- Under a robot's elbow joint, twelve screws sit in an open well. This part closes the well and comes off for service.
- Datum: elbow axis, on the seat that the cover lies against.
- The well is Ø61. The seat round it lies 3 mm above the arm's underside, and a wall at radius 39.2 bounds it on one side.
- Four M3 threads, 8 mm deep, on Ø68 at 45°, 135°, 225° and 315°.
- Nothing may stand below the arm's underside.
- Environment: indoor dust and drips. The grease is sealed elsewhere, and no load acts on the cover.
- It is visible; 500 are needed a year.

With no load and no grease to hold, a plain disc is enough. The underside must stay flush, so the screws have to be sunk, and that sets the thickness. An M3 countersink 6.72 mm wide over a 3.4 mm hole goes 1.66 mm deep. In 3 mm sheet 1.3 mm of straight hole remains under it; 2 mm sheet would leave a thin edge of 0.3 mm. Three millimetres also fills the seat exactly.

The disc is Ø77, which clears the wall at radius 39.2 by 0.7 mm and covers the well by 8 mm all round, room enough for the screw circle. I cut it by laser from 5052, which is light and doesn't rust where paint gets chipped by a screwdriver, then drill, countersink and paint it.

CAD program (FreeCAD, mm):

```python
"""Link cover, drawn upside down: z = 0 lies on the seat, and +z points down, out of the arm."""

import math
import FreeCAD as App
import Part
from FreeCAD import Vector

CLEAR = {3: 3.4, 4: 4.5}
SINK = {3: 6.72, 4: 8.96}  # heads to ISO 10642
LID_D = 77
LID_T = 3
LID_PCD = 68
CORNERS = (45, 135, 225, 315)
UP = Vector(0, 0, 1)


def polar(d, angles, z=0):
    return [Vector(d / 2 * math.cos(math.radians(a)), d / 2 * math.sin(math.radians(a)), z) for a in angles]


def section(points):
    """Half the section of a round piece, from (radius, z)."""
    return Part.Face(Part.makePolygon([Vector(r, 0, z) for r, z in [*points, points[0]]]))


def clearance(points, screw, depth):
    """Countersunk clearance holes, open upwards at the points."""
    r, sink = CLEAR[screw] / 2, SINK[screw] / 2
    profile = [(0, 1), (sink + 1, 1), (r, r - sink), (r, -depth), (0, -depth)]
    hole = section(profile).revolve(Vector(0, 0, 0), UP, 360)
    return [hole.translated(p) for p in points]


screws = clearance(polar(LID_PCD, CORNERS, LID_T), 3, LID_T)

result = Part.makeCylinder(LID_D / 2, LID_T).cut(screws)
Part.show(result)
```
